A toy robot shuffles along on four small wheels that roll forward and lock backward. Each turns on a 3 mm steel axle 9 mm above the floor, in a window 22.6 mm wide that leaves 9.4 mm of radius, and carries two rubber rings of 13 mm inside diameter and 2.5 mm cord. The foot rests on the axle's ends, which can roll under it. To lock, the axle shifts 1.2 mm forward and the wheel must catch a fixed 2 mm wide tooth whose face stands 8.65 mm ahead of the axle's rest position and whose lower edge is 1.4 mm above it, with as little lost travel as possible; the toy weighs 0.92 kg, and 400,000 wheels are needed a year.

Lost travel depends on the number of teeth and on the axle's shift. With 14 teeth, the wheel rolls 2π × 9 / 14 = 4 mm from one to the next. The axle rolls ahead under the foot and gains only 1.5 / (9 + 1.5) = 1/7 of the foot's travel. So the teeth first reach the fixed one after 0.47 mm of shift, or 3.3 mm of travel, and the next tooth catches at most 4 × 7 / 6 = 4.7 mm later: up to 8 mm is lost each time a foot pushes back. Their tips run at 8.3 mm radius, clear of the fixed tooth at rest and about 0.7 mm into it once the axle has shifted.

The toothed part fills the middle. At each end a plain 13.5 mm seat, 3.2 mm wide, takes a rubber ring, which is stretched on by 0.5 mm and so needs no glue. The rings stand about 1 mm proud of the teeth.

Acetal turns on the steel axle with 0.1 mm of play at the middle of the bore, which its draft opens to 0.3 mm at the ends. The wheel is 22 mm wide, but it is hollowed from both ends to a 2 mm web, so no thick section shrinks. The mould parts through the middle of the teeth. Teeth, hollows and bore have draft to both sides; only the short ring seats are straight.

CAD program (FreeCAD, mm):

```python
"""Wheel."""

import math
import FreeCAD as App
import Part
from FreeCAD import Vector

DRAFT = 0.7


def outline(points, z=0, inset=0):
    """A closed outline through counterclockwise corners (x, y), moved inward by inset."""
    spots, corners = [Vector(x, y, z) for x, y in points], []
    for k, spot in enumerate(spots):
        a = (spot - spots[k - 1]).normalize()
        b = (spots[(k + 1) % len(spots)] - spot).normalize()
        corners.append(spot + Vector(-a.y - b.y, a.x + b.x, 0) * (inset / (1 + a.dot(b))))
    return Part.makePolygon(corners + [corners[0]])


def polar(r, angle):
    return r * math.cos(math.radians(angle)), r * math.sin(math.radians(angle))


def pad(points, tip, root, draft=DRAFT, inset=0):
    """A drafted prism that has the outline's size at its tip and grows toward its root."""
    grown = abs(root - tip) * math.tan(math.radians(draft))
    return Part.makeLoft([outline(points, tip, inset), outline(points, root, inset - grown)], True, True)


def peg(x, y, d, tip, root, draft=DRAFT):
    """A drafted round pin, of diameter d at its tip."""
    h = abs(root - tip)
    return Part.makeCone(d / 2, d / 2 + h * math.tan(math.radians(draft)), h, Vector(x, y, tip), Vector(0, 0, root - tip))


WHEEL_W = 22
RATCHET_TEETH = 14
RATCHET_R = 8.3
RATCHET_ROOT = 6.9
TYRE = (13, 2.5)
PIN_D = 3
RUN = 0.1

pitch, tooth = 360 / RATCHET_TEETH, ((RATCHET_ROOT, 0.27), (RATCHET_R, 0.38), (RATCHET_R, 0.62), (RATCHET_ROOT, 0.73))
ratchet = [polar(r, pitch * (k + 0.3 + t)) for k in range(RATCHET_TEETH) for r, t in tooth]

wheel = Part.makeCylinder((TYRE[0] + 0.5) / 2, WHEEL_W, Vector(0, 0, -WHEEL_W / 2))  # the tyre is stretched on to the hub
wheel = wheel.multiFuse([pad(ratchet, side * (WHEEL_W / 2 - 3.2), 0, 0.55, 0.08) for side in (1, -1)])
for side in (1, -1):
    recess = peg(0, 0, 10.4, side, side * WHEEL_W).cut(peg(0, 0, 5.4, side * (WHEEL_W + 1), 0))
    wheel = wheel.cut(recess)
    wheel = wheel.cut(peg(0, 0, PIN_D + RUN, 0, side * WHEEL_W, 0.55))

result = wheel
Part.show(result)
```
